- Needed: 12,000 a year, four to a chair.
- It joins a castor's threaded stem to the open lower end of a chair's steel tube foot.
- Datum: the face that the stem's hexagonal collar (13 mm across flats) tightens against, with heights upward.
- Stem: M10 × 1.5, 15 mm long, upright.
- Tube: 22.2 mm outside, cut square, bored 17.5 mm for a depth of 7.5 mm. Above that the bore is 16.2 or 17.2 mm, and empty.
- Load: up to 900 N upward, with the wheels 20 mm off the stem's axis, so 18 N·m of bending that turns with the castor.
- The foot is chromed, and the joint is in view.

The upward load should go straight into the tube's end, not through a thread or a press fit. So the plug has a 3 mm flange of the tube's own diameter that bears on the cut end, and a weld round it takes the 18 N·m.

Below the weld nothing stands proud. Above the flange a 17.4 mm spigot, 7 mm long, enters the 17.5 mm bore and centres the thread on the foot. It stops 0.5 mm short of the bore's floor, so the flange always seats first.

The M10 thread runs through all 10 mm, one diameter, and the stem's last 5 mm pass into the empty tube. Chamfers of 0.5 mm lead the spigot in and break the flange's lower rim.

It is turned from S355 bar, which welds well, in one chucking. The thread is tapped after welding, so heat cannot distort it, and masked when the frame is chromed.

The part in FreeCAD (millimetres):

```python
"""Castor plug. Its flange bears on the foot's end and its spigot centres it; it is welded round the flange, then tapped M10."""

import FreeCAD as App
import Part
from FreeCAD import Vector

TUBE_D = 22.225
PLUG_FLANGE = 3
PLUG_D = 17.4
PLUG_L = 10
PLUG_CHAMFER = 0.5
STEM_D = 10

flange = Part.makeCylinder(TUBE_D / 2, PLUG_FLANGE)
spigot = Part.makeCylinder(PLUG_D / 2, PLUG_L - PLUG_FLANGE, Vector(0, 0, PLUG_FLANGE))
plug = flange.fuse(spigot).removeSplitter()

end_rims = [
    e
    for e in plug.Edges
    if e.isClosed() and min(abs(e.CenterOfMass.z), abs(e.CenterOfMass.z - PLUG_L)) < 1e-4
]
plug = plug.makeChamfer(PLUG_CHAMFER, end_rims)

result = plug.cut(Part.makeCylinder(STEM_D / 2, PLUG_L + 2, Vector(0, 0, -1)))
Part.show(result)
```
